- Joins a robot's lifting arm to its turning shaft. Two plates hold each arm between them, and there are two arms.
- Datum: shaft axis, with distances along the arm and above its centre line.
- Shaft: steel, 14 mm at this place, driven from the middle of the robot.
- A steel tube of 12.7 mm ties both arms together, at 72.5 mm along and 6 mm up.
- The arm's bar is 12.7 mm thick and 25.4 mm high, and starts at 133 mm. It has 5.3 mm holes for M5 bolts at 140.5 and 157.5 mm, 5.5 mm above and below the line. Bars are replaced in the pits.
- With the arm lowered, the robot's deck is 25.5 mm under the axis.
- The drive slips at 120 N m on the shaft: 60 N m for each arm, or all of it if one arm catches.
- Light weight matters.
- Eight a year.

Shaft and tube stay together for good, but the bar must come off. So the plate is welded to the first two and bolted to the third. Its holes are 14.2 and 12.9 mm for the weld joints, and four of 5.5 mm for the bolts.

Just beside the shaft the plate is 19 mm high. Half of 60 N m over 2.66 × 18.9² / 6 = 158 mm³ is 190 MPa, and 380 MPa if one arm takes everything. The highest stress is at the first two bolt holes, which leave only 110 mm³. The arm bends down beyond the bar, so once it is raised a load can pull along the bar, and the moment is then as high at these holes as at the shaft. That makes 270 MPa, and 540 MPa if one arm takes everything. Mild steel would bend there. Wear plate of 450 HB has room, even though the weld softens it locally, and 2.66 mm is enough.

The outline follows the pieces it joins: a 10 mm radius round the shaft, a rise to 16 mm over the tube, and about 21 mm at the bolts. It stays within 11 mm below the line, clear of the deck. The laser cuts outline and holes together.

The model, in build123d:

```python
"""Root plate."""

from build123d import *

GAUGE_12 = 2.66
CLEAR = {3: 3.4, 4: 4.5, 5: 5.5, 6: 6.6}
CHEEK_T = GAUGE_12
BOLT_ROW = 5.5
BOLT_STEP = 17
ROOT_U = 140.5
SHAFT_D = 14
CROSSBAR_AT = (72.5, 6)
CROSSBAR_D = 12.7
ROOT_R, ROOT_PLATE = 10, [(0, -10), (164, -11, 4), (164, 10.5, 4), (135, 10.5, 60), (75, 16.5, 25), (55, 12.5, 60), (0, 8)]
WELD_PLAY = 0.2


def outline(corners):
    """A closed outline; a corner's third number is its radius."""
    with BuildSketch() as sketch:
        Polygon(*[c[:2] for c in corners], align=None)
        for x, y, r in (c for c in corners if len(c) == 3):
            fillet(sketch.vertices().sort_by_distance((x, y, 0))[0], r)
    return sketch.sketch


def through(places, d):
    with Locations(*places):
        Hole(d / 2)


def bolt_rows(start, count):
    return [(start + k * BOLT_STEP, v) for k in range(count) for v in (-BOLT_ROW, BOLT_ROW)]


ROOT_BOLTS = bolt_rows(ROOT_U, 2)

with BuildPart() as plate:
    with BuildSketch():
        add(outline(ROOT_PLATE))
        Circle(ROOT_R)
    extrude(amount=CHEEK_T)
    through([(0, 0)], SHAFT_D + WELD_PLAY)
    through([CROSSBAR_AT], CROSSBAR_D + WELD_PLAY)
    through(ROOT_BOLTS, CLEAR[5])

result = plate.part
```
